- Closes each end of an 8.2 kg robotic mower and yields 12 mm when it runs into something at 0.3 m/s; 8,000 a year.
- Datum: ground under the mower's middle; x across, y towards this end, z up; mm.
- Two guide ribs under the body: x ±80, 8 wide, y 129 to 153, z 47.3 to 55. A steel channel under each carries the part as far as y 190.
- Springs 7.2 across and 26 long press outward from the ribs' ends. The body's wall is at y 167.
- Shell's rim above: z 77 within x ±84, z 93 beyond x ±90.
- Tyres: x 130.5 to 157.5, foremost at y 162.5.
- Feeler wheels, 40 across: x 154 to 163, axis y 184, z 20, rising 32.
- Ring magnets 10 × 4 × 5 at (±80, 185), seat z 63, with 3.5 screws.
- Shell's screws at (±44, 179), driven from below with this part in place.
- A person leans on the middle with 100 N.

Knocks call for a tough plastic, so this is a PP moulding with 3 mm walls. It spans 363 mm, which puts it outside the tyres on both sides, and its nose stands at y 229.

The top follows the shell's rim: about 75 mm high in the middle, with a pod about 92 mm high at each end. The pods are open at the back and below for the feeler wheels. They are notched to y 178, so that about 4 mm remain to the tyres when the part is pushed straight in.

Two tongues, 24 mm wide, slide under the body. A slot in each holds rib and spring; its inner end stops the outward travel. A block on the tongue, at y 179, meets the body's wall after 12 mm. The slot has 0.4 mm of play a side, so that a hit on one corner can rock the part and still move that corner's magnet. It fits either end of the mower.

CAD program (FreeCAD, mm):

```python
"""Bumper, drawn at the mower's front, which points to -Y: y here is the brief's y with its sign changed."""

import math
import FreeCAD as App
import Part
from FreeCAD import Vector

SIDES = (1, -1)  # left, right
CORNERS = [(sx, sy) for sy in (-1, 1) for sx in SIDES]  # left front, right front, left rear, right rear
BUMPER_RIM, BUMPER_LOW, BUMPER_HIGH, BUMPER_WALL, BUMPER_DRAFT = 58, 74, 91, 3, 1.5
BUMPER_NOSE, BUMPER_STEP, BUMPER_HALF, BUMPER_EDGE = 229, 92, 181.5, 5
BUMPER_NOTCH, POD_NOSE, POD_SIDE, POD_TREAD = (108, 222), (146, 227.3), 191, 100
BUMPER_BACK, BUMPER_CORNER, POD_MOUTH = 199, 159, (126, 171, 82)
TYRE_NOTCH = (128, 161.5, 178)  # lets the pod pass the tyre at full travel, also when the bumper rocks
BUMPER_TRAVEL, TONGUE_X, TONGUE_W, TONGUE_END, TONGUE_Z = 12, 80, 24, 126, (52, 54.7)
GUIDE_Y = (129, 153)
GUIDE_W = 8
GUIDE_FOOT = 47.3
GUIDE_PLAY = 0.4  # a side: hit at one corner, the bumper rocks far enough for that corner's sensor
BUMPER_SPRING_L = 26
BUMPER_MAGNET = (185, 63)
TUB_Y = 167
SHELL_SCREWS = [(sx * 44, sy * 179) for sx, sy in CORNERS] + [(sx * 148, 0) for sx in SIDES]
PILOT = 2.8
BOSS_D = 7.4


def tan(degrees):
    return math.tan(math.radians(degrees))


def rod(d, z0, z1, at, draft):
    """A round pin along Z, d across at z0, that narrows towards z1 by its draft."""
    length = abs(z1 - z0)
    return Part.makeCone(d / 2, d / 2 - length * tan(draft), length, Vector(*at, z0), Vector(0, 0, z1 - z0))


def toward(a, b, length):
    """The point a length away from a, in the direction of b."""
    return a + (b - a).normalize() * length


def outline(points, centres):
    """The edges of a closed outline: an arc where there is a centre, else a line."""
    edges = []
    for p, q, c in zip(points, points[1:] + points[:1], centres):
        if c is None:
            edges.append(Part.LineSegment(p, q).toShape())
        else:
            edges.append(Part.Arc(p, toward(c, (p + q) * 0.5, (p - c).Length), q).toShape())
    return edges


def ends(edge):
    return edge.valueAt(edge.FirstParameter), edge.valueAt(edge.LastParameter)


def flanks(low, high, middle=None):
    """The faces between two outlines with matching edges: straight, or rounded through a middle outline."""
    faces = []
    for i, (a, b) in enumerate(zip(low, high)):
        (a0, a1), (b0, b1) = ends(a), ends(b)
        if middle:
            rise = Part.Arc(a0, ends(middle[i])[0], b0).toShape()
        else:
            rise = Part.makeLine(a0, b0)
        if isinstance(a.Curve, Part.Circle):
            turn = math.degrees(a.LastParameter - a.FirstParameter)
            faces.append(rise.revolve(a.Curve.Center, a.Curve.Axis, turn))
        elif middle:
            faces.append(rise.extrude(a1 - a0))
        else:
            faces.append(Part.Face(Part.makePolygon([a0, a1, b1, b0, a0])))
    return faces


def closed(root, end, faces):
    """The solid within two flat outlines and the faces between them."""
    return Part.Solid(Part.Shell([Part.Face(Part.Wire(root)), Part.Face(Part.Wire(end))] + faces))


def prism(root, end):
    """A drafted solid between two outlines with matching edges."""
    return closed(root, end, flanks(root, end))


def oblong(x0, x1, y0, y1, z, radius=0.0):
    r = radius
    if not r:
        return outline([Vector(x0, y0, z), Vector(x1, y0, z), Vector(x1, y1, z), Vector(x0, y1, z)], [None] * 4)
    points = [(x0 + r, y0), (x1 - r, y0), (x1, y0 + r), (x1, y1 - r),
              (x1 - r, y1), (x0 + r, y1), (x0, y1 - r), (x0, y0 + r)]
    centres = [None, Vector(x1 - r, y0 + r, z), None, Vector(x1 - r, y1 - r, z),
               None, Vector(x0 + r, y1 - r, z), None, Vector(x0 + r, y0 + r, z)]
    return outline([Vector(x, y, z) for x, y in points], centres)


def rib(x0, x1, y0, y1, z0, z1, draft=0.7, radius=0.0):
    """A drafted block with its root at z0."""
    (x0, x1), (y0, y1) = sorted((x0, x1)), sorted((y0, y1))
    d = abs(z1 - z0) * tan(draft)
    return prism(oblong(x0, x1, y0, y1, z0, radius),
                 oblong(x0 + d, x1 - d, y0 + d, y1 - d, z1, radius - d if radius else 0.0))


def bumper_plan(inset, z):
    """The front bumper from above: a bowed span between two round pods."""
    (nx, ny), (px, py) = BUMPER_NOTCH, POD_NOSE
    bow = Part.Circle(Vector(-nx, -ny, z), Vector(0, -BUMPER_NOSE, z), Vector(nx, -ny, z))
    back = Part.Circle(Vector(-BUMPER_HALF, -BUMPER_CORNER, z), Vector(0, -BUMPER_BACK, z), Vector(BUMPER_HALF, -BUMPER_CORNER, z))
    pod = Part.Circle(Vector(nx, -ny, z), Vector(px, -py, z), Vector(BUMPER_HALF, -POD_SIDE, z))
    bow_c, back_c, pod_c = bow.Center, back.Center, pod.Center
    shoulder_r, corner_r, notch_r = 25, BUMPER_EDGE + 3, 1.5

    # centres of the rounded corners
    x = BUMPER_HALF - shoulder_r
    shoulder = Vector(x, pod_c.y - math.sqrt((pod.Radius - shoulder_r) ** 2 - (x - pod_c.x) ** 2), z)
    x = BUMPER_HALF - corner_r
    corner = Vector(x, back_c.y - math.sqrt((back.Radius + corner_r) ** 2 - x ** 2), z)
    d = pod_c - bow_c
    ra, rb = bow.Radius + notch_r, pod.Radius + notch_r
    t = (ra ** 2 - rb ** 2 + d.Length ** 2) / 2 / d.Length ** 2
    h = math.sqrt((ra / d.Length) ** 2 - t ** 2)
    notch = bow_c + d * t + Vector(d.y, -d.x, 0) * h

    points = [
        toward(bow_c, notch, bow.Radius - inset),
        toward(pod_c, notch, pod.Radius - inset),
        toward(pod_c, shoulder, pod.Radius - inset),
        shoulder + Vector(shoulder_r - inset, 0, 0),
        corner + Vector(corner_r - inset, 0, 0),
        toward(back_c, corner, back.Radius + inset),
    ]
    centres = [notch, pod_c, shoulder, None, corner]
    points += [Vector(-p.x, p.y, z) for p in points[::-1]]
    other = [None if c is None else Vector(-c.x, c.y, z) for c in centres[::-1]]
    return outline(points, centres + [back_c] + other + [bow_c])


def bumper_prism(inset, z0, z1, draft):
    return prism(bumper_plan(inset, z0), bumper_plan(inset + (z1 - z0) * tan(draft), z1))


def bumper_tier(inset, top, radius):
    """A drafted block of the bumper's plan, with its top edge rounded."""
    z0, z1, r = BUMPER_RIM - 1 - inset, top - inset, radius - inset
    draft, half = math.radians(BUMPER_DRAFT), math.radians(45 + BUMPER_DRAFT / 2)
    centre = inset + (z1 - z0) * tan(BUMPER_DRAFT) + r * tan(45 - BUMPER_DRAFT / 2)
    root = bumper_plan(inset, z0)
    side = bumper_plan(centre - r * math.cos(draft), z1 - r + r * math.sin(draft))
    middle = bumper_plan(centre - r * math.cos(half), z1 - r + r * math.sin(half))
    end = bumper_plan(centre, z1)
    return closed(root, end, flanks(root, side) + flanks(side, end, middle))


def span_cut(inset):
    """The dip between the pods, seen from the front: its flanks lean, and round into the pods' tops."""
    low, top, step = BUMPER_LOW - BUMPER_EDGE - inset, BUMPER_HIGH - inset + 0.05, BUMPER_STEP + inset
    knee = step + (top - low) * tan(8)
    r = BUMPER_EDGE - inset
    t, lean = r * tan(41), math.radians(8)
    half = [(step, low), (knee - t * math.sin(lean), top - t * math.cos(lean)), (knee + t, top), (knee + 12, top), (knee + 12, top + 5)]
    points = [Vector(x, 0, z) for x, z in half + [(-x, z) for x, z in half[::-1]]]
    centres = [None] * len(points)
    centres[1], centres[7] = Vector(knee + t, 0, top - r), Vector(-knee - t, 0, top - r)
    return Part.Face(Part.Wire(outline(points, centres))).extrude(Vector(0, -260, 0))


def bumper_body(inset):
    """The pods stand high; between them the span is cut down, and a low tread is raised on it and on each pod."""
    part = bumper_tier(inset, BUMPER_HIGH, BUMPER_EDGE).cut(span_cut(inset))
    part = part.fuse(bumper_tier(inset, BUMPER_LOW, BUMPER_EDGE - 1)).removeSplitter()
    if not inset:
        z0, z1 = BUMPER_LOW - 0.5, BUMPER_LOW + 0.7
        part = part.fuse(bumper_prism(5.5, z0, z1, 30).common(rib(2 - BUMPER_STEP, BUMPER_STEP - 2, -260, -150, z0, z1, 30)))
        z0, z1 = BUMPER_HIGH - 0.3, BUMPER_HIGH + 0.6
        for s in SIDES:
            part = part.fuse(bumper_prism(6.2, z0, z1, 30).common(rib(s * POD_TREAD, s * 200, -260, -150, z0, z1, 30)))
        part = part.removeSplitter()
    return part


def pod_mouths():
    """The pods are open towards the wheels, and notched for the tyres; beside each notch the back wall is open up to the roof."""
    (x0, x1, top), (n0, n1, deep) = POD_MOUTH, TYRE_NOTCH
    return [rib(s * x0, s * x1, -190, -150, BUMPER_RIM - 1, top, 4)
            .fuse(rib(s * n0, s * n1, -deep, -153, top - 1, BUMPER_HIGH + 1, 3))
            .fuse(rib(s * n0, s * n1, -186, -153, top - 1, BUMPER_HIGH - BUMPER_WALL, 3))
            .removeSplitter() for s in SIDES]


def behind_bumper(gap, z0, z1, draft):
    """The room behind the bumper's bowed back, a gap away from it."""
    sag = BUMPER_BACK - BUMPER_CORNER
    r = (BUMPER_HALF ** 2 + sag ** 2) / 2 / sag
    return rod(2 * (r - gap), z0, z1, (0, r - BUMPER_BACK), -draft)


def tongue(x):
    """A guide tongue: its slot rides on the tub's guide and holds the spring; the block on it stops at the tub's wall."""
    (under, top), half, slot, (magnet, high) = TONGUE_Z, TONGUE_W / 2, GUIDE_W / 2 + GUIDE_PLAY, BUMPER_MAGNET
    stop, front = TUB_Y + BUMPER_TRAVEL + 0.05, GUIDE_Y[1] + BUMPER_SPRING_L
    part = rib(x - half, x + half, -BUMPER_BACK, -TONGUE_END, top, under, 1, 4)
    part = part.fuse(rib(x - slot - 2.3, x + slot + 2.3, -BUMPER_BACK, -TONGUE_END - 0.5, under, GUIDE_FOOT + 0.3, 1, 1))
    part = part.fuse(rib(x - half, x + half, -BUMPER_BACK, -stop, top, high, 0.6)).removeSplitter()
    pocket = rib(x - half + 2.3, x + half - 2.3, -BUMPER_BACK, -stop - 2.2, top, high + 1, -0.6)
    part = part.cut(pocket.common(behind_bumper(0.4, top - 1, high + 2, 0.6)))
    part = part.fuse(rod(BOSS_D + 0.2, top, high, (x, -magnet), 0.6))
    part = part.fuse(rib(x - 3.2, x + 3.2, -magnet, -stop - 1, top, high, 0.6)).removeSplitter()
    part = part.cut(rod(PILOT + 0.1, high, top, (x, -magnet), 0.6))
    part = part.cut(rib(x - slot, x + slot, -front, -GUIDE_Y[0], top, GUIDE_FOOT, -0.5))
    part = part.cut(rib(x - slot, x + slot, -BUMPER_BACK, -front - 2.4, under, GUIDE_FOOT, -0.6))
    return part.removeSplitter()


def make_bumper():
    """An apron between the tongues closes the gap under the shell; two notches in it let a driver at the shell's screws."""
    apron = TONGUE_X - TONGUE_W / 2 - 4
    inner = rib(-apron, apron, -BUMPER_BACK - 5, -TUB_Y - BUMPER_TRAVEL - 1, BUMPER_RIM, BUMPER_RIM + BUMPER_WALL, 2, 3)
    for x, y in SHELL_SCREWS:
        if y < 0:
            inner = inner.cut(rib(x - 6, x + 6, y - 6, -TUB_Y, BUMPER_RIM, BUMPER_RIM + BUMPER_WALL, -2, 4))
    room = behind_bumper(0.6 - BUMPER_WALL, GUIDE_FOOT - 1, BUMPER_LOW, BUMPER_DRAFT)
    bumper = bumper_body(0).cut(bumper_body(BUMPER_WALL))
    bumper = bumper.cut(Part.makeBox(400, 150, BUMPER_RIM - 40, Vector(-200, -250, 40)))
    for mouth in pod_mouths():
        bumper = bumper.cut(mouth)
    for piece in [inner] + [tongue(s * TONGUE_X) for s in SIDES]:
        bumper = bumper.fuse(piece.common(room))
    return bumper.removeSplitter()


result = make_bumper()
Part.show(result)
```
